Clean air leaves the top of a home air purifier through a ring between the control panel and the outer shell. We need the visible grille there. Datum: machine axis, z from the floor.

- Below: an outlet guide with its top at z = 448. The air passes between a hub of 135.5 mm half width and a wall of 167 mm half width, both rounded squares. The guide will take 2.9 mm screws wherever you need them in its outer rim.
- Outside: the shell's rim at z = 461, 176.8 mm inside half width.
- Inside: the panel, 135 mm half width, is bonded on at z = 474.5. Its spigot, 3 mm deep, has 132.9 mm half width.
- Nothing may stand above the panel's face at z = 477.
- Flow: at least 350 m³/h upward, with little loss. The guide's ducting should not be in plain view.
- Black. Indoor use, wiped with a damp cloth.
- 30,000 a year.

Straight radial bars would leave the view down into the duct open, so the vanes are slanted: each inner end lags 15 degrees behind its outer end. There are 72, at about 16 mm pitch along the outside, and they hide much of what lies below while the air still goes straight up between them.

A vane is 2.1 mm thick at its foot and about 1.4 mm at its crest, so it draws upward. The crest lies at z = 474, 3 mm under the panel's face, and curves down at both ends.

An inner skirt rises to z = 474.5 as the panel's seat and leaves 0.2 mm round its spigot. An outer wall stands inside the shell's rim and ends 1 mm below it. Both have a flange that rests on the guide.

Four screws hold the ring, each midway between two vanes where a driver reaches it from above. Black ABS in a two-part mould, with all vanes in the upper half, makes it in one piece.

The part in CadQuery (millimetres):

```python
"""Vane ring."""

import math
import cadquery as cq

WALL = 2.5
LONG_DRAFT = 0.6
CLEAR = 3.3  # for 2.9 thread-forming screws
BODY = (120, 47)
FOOT = (87, 34)
PANEL = (90, 34)
HALF, SHELL_WALL = 180, 3.2
RIM = 461
PANEL_HALF = 135
PANEL_Z = 477
VANES, VANE_LAG, VANE_TOP, VANE_FOOT = 72, 15, 474, 448  # a vane's inner end lags so many degrees behind its outer one
BULKHEAD = 307
DUCT = [(140, BULKHEAD + WALL), (141.5, 352), (166, 392), (166.5, 402)]  # inside half widths and heights
RING_FOOT_HALF = 129.5


def slope(degrees):
    return math.tan(math.radians(degrees))


def polar(length, degrees):
    return cq.Vector(length * math.cos(math.radians(degrees)), length * math.sin(math.radians(degrees)), 0)


def skin(z):
    """Half width of the body at a height."""
    return HALF - (RIM - z) * slope(LONG_DRAFT)


def arcs(family):
    """The plan's arcs from +x round: centre, radius less the half width, first angle, sweep."""
    past, corner = family
    turn, found = math.degrees(math.atan2(corner, corner + past)), []
    for way in range(0, 360, 90):
        found.append((polar(-past, way), past, way - turn, 2 * turn))
        found.append((polar(corner * math.sqrt(2), way + 45), past - math.hypot(corner + past, corner), way + turn, 90 - 2 * turn))
    return found


def plan(half, family=BODY):
    """The plan as a face."""
    edges = []
    for centre, more, start, sweep in arcs(family):
        points = [centre + polar(half + more, a) for a in (start, start + sweep / 2, start + sweep)]
        edges.append(cq.Edge.makeThreePointArc(*points))
    return cq.Face.makeFromWires(cq.Wire.assembleEdges(edges))


def on_plan(half, degrees, family=BODY):
    """Where a ray from the middle meets the plan."""
    way = polar(1, degrees)
    for centre, more, start, sweep in arcs(family):
        along = way.dot(centre)
        point = way * (along + math.sqrt(along**2 - centre.Length**2 + (half + more) ** 2))
        if (math.degrees(math.atan2(point.y - centre.y, point.x - centre.x)) - start + 1e-6) % 360 <= sweep + 2e-6:
            return point


def tiers(rows, family=BODY):
    """A solid through plans; a row is (half width, height)."""
    wires = [plan(half, family).outerWire().translate(cq.Vector(0, 0, z)) for half, z in rows]
    return cq.Workplane(obj=cq.Solid.makeLoft(wires, True))


def vane_line(place):
    """A vane's outer end, and its run in to the skirt under the panel; place goes from 0 to 1 round the plan."""
    outer = plan(HALF - 4.4).outerWire().positionAt(place)
    return outer, on_plan(PANEL_HALF - 1.2, math.degrees(math.atan2(outer.y, outer.x)) - VANE_LAG, PANEL) - outer


RING_SCREWS = [
    (outer + run.normalized() * 9.5).toTuple()[:2]
    for outer, run in (vane_line((k + 0.5) / VANES) for k in range(12, VANES, VANES // 4))
]  # a driver reaches them between two vanes


def vane(place):
    (outer, run), shoulder = vane_line(place), 11
    inward, reach = run.normalized(), run.Length
    across = cq.Vector(-inward.y, inward.x, 0)

    def side(way):
        def at(u, z):
            return outer + inward * u + across * (way * (1.05 - (z - VANE_FOOT) * slope(0.8))) + cq.Vector(0, 0, z)

        start, crest = at(0.3, VANE_TOP - shoulder), at(shoulder + 0.3, VANE_TOP)
        return cq.Wire.assembleEdges([
            cq.Edge.makeLine(at(0, VANE_FOOT), start),
            cq.Edge.makeThreePointArc(start, at(0.3 + 0.3 * shoulder, VANE_TOP - 0.3 * shoulder), crest),
            cq.Edge.makeThreePointArc(crest, at((reach + shoulder) / 2, VANE_TOP - 1.8), at(reach, VANE_TOP - 7)),
            cq.Edge.makeLine(at(reach, VANE_TOP - 7), at(reach, VANE_FOOT)),
            cq.Edge.makeLine(at(reach, VANE_FOOT), at(0, VANE_FOOT)),
        ])

    return cq.Solid.makeLoft([side(1), side(-1)], True)


low, outer, seat = VANE_FOOT, skin(VANE_FOOT) - SHELL_WALL - 0.3, PANEL_Z - WALL

quarter = [vane(k / VANES) for k in range(VANES // 4)]
vanes = [v.rotate(cq.Vector(0, 0, 0), cq.Vector(0, 0, 1), a) for a in range(0, 360, 90) for v in quarter]
screw_holes = cq.Workplane("XY", origin=(0, 0, low)).pushPoints(RING_SCREWS).circle(CLEAR / 2).extrude(2)

ring = (
    tiers([(outer, low), (outer - 0.15, RIM - 1)])
    .cut(tiers([(DUCT[-1][0] + 0.5, low), (DUCT[-1][0] + 0.6, low + 2)], FOOT))
    .cut(tiers([(outer - WALL, low + 2), (outer - 2.2, RIM - 1)]))
    .union(tiers([(PANEL_HALF + 1, low), (PANEL_HALF, seat)], PANEL))
    .union(cq.Compound.makeCompound(vanes))
    .cut(tiers([(PANEL_HALF - 2.2, low + WALL), (PANEL_HALF - 1.9, seat)], PANEL))
    .cut(tiers([(RING_FOOT_HALF, low), (RING_FOOT_HALF, low + WALL)], PANEL))
    .cut(screw_holes)
)

result = ring
```
